Along two edges of a satellite's floor and deck, a wall panel is screwed to the edge of a 40 mm sandwich panel. This part closes that edge and takes the screws. It lies between two aluminium skins with 39 mm between them, and between two side members 1,134 mm apart. From its middle, at half its height, M4 screws enter at ±160 and ±470 mm and reach 10 mm deep. At launch the wall pulls along the joint with about 2 kN, shared by the four screws. Every gram is flown, and the joint sees vacuum and repeated warming and cooling. Four a year are needed.

Threads in a honeycomb edge would tear out, so a solid bar has to spread the screws' load into the skins. We use 6061-T6 flat bar, which expands like the aluminium skins, so warming and cooling doesn't load the bond.

The section is 39 × 12 mm: the full gap between the skins, and deep enough for the screws' 10 mm with 2 mm to spare. It is milled to 39 mm from 40 × 12 mm bar and sawn to 1,134 mm, then drilled and tapped M4 right through in a jig, so that the holes match the wall.

Each screw takes 0.5 kN in shear, about 57 MPa. The bar is bonded to both skins over 2 × 1,134 × 12 = 27,200 mm², where 2 kN gives only 0.07 MPa. The bar weighs 1.4 kg; a deeper one would add weight without need.

CAD program (build123d, mm):

```python
"""End bar, laid down: x runs along it from its middle, y up its height from half-way, and the screws enter the face at z = 0."""

from collections import defaultdict, namedtuple
from itertools import product as grid
from build123d import *

UP = (Align.CENTER, Align.CENTER, Align.MIN)
DOWN = (Align.CENTER, Align.CENTER, Align.MAX)
PITCH = {3: 0.5, 4: 0.7, 5: 0.8, 6: 1, 8: 1.25, 10: 1, 12: 1.75, 16: 2}
Bore = namedtuple("Bore", "kind at along d depth blind pitch")


def holes(kind, d, depth, points, z=0, along=(0, 0, -1), blind=False, pitch=None):
    """Holes that are drilled, reamed, tapped or spot-faced ("flat") from these points."""
    return [Bore(kind, (*p, z)[:3], along, d, depth, blind, pitch or PITCH.get(d)) for p in points]


def both(*values):
    return sorted({side * v for v in values for side in (-1, 1)})


HALF_Y = 599
WALL, FLOOR, SKIN, BAR = 20, 40, 0.5, 12  # sandwich and edge bar thicknesses
IN_Y = HALF_Y - WALL
GABLE_ROW_Y = both(160, 470)
EdgeBar = namedtuple("EdgeBar", "length width holes")
FLOOR_CORE = FLOOR - 2 * SKIN
END_BAR = EdgeBar(2 * (IN_Y - BAR), FLOOR_CORE, holes("tap", 4, BAR, grid(GABLE_ROW_Y, [0])))


def cut_holes(bores):
    """Cuts the holes in the piece being built; a blind thread is drilled three pitches deeper."""
    kinds = defaultdict(list)
    for h in bores:
        kinds[h.d, h.depth].append(Plane(h.at, z_dir=h.along))
        if h.kind == "tap" and h.blind:
            kinds[h.d - h.pitch, h.depth + 3 * h.pitch].append(Plane(h.at, z_dir=h.along))
    for (d, depth), mouths in kinds.items():
        with Locations(*mouths):
            Cylinder(d / 2, depth, align=UP, mode=Mode.SUBTRACT)


bar = END_BAR

with BuildPart() as solid:
    Box(bar.length, bar.width, BAR, align=DOWN)
    cut_holes(bar.holes)

result = solid.part
```
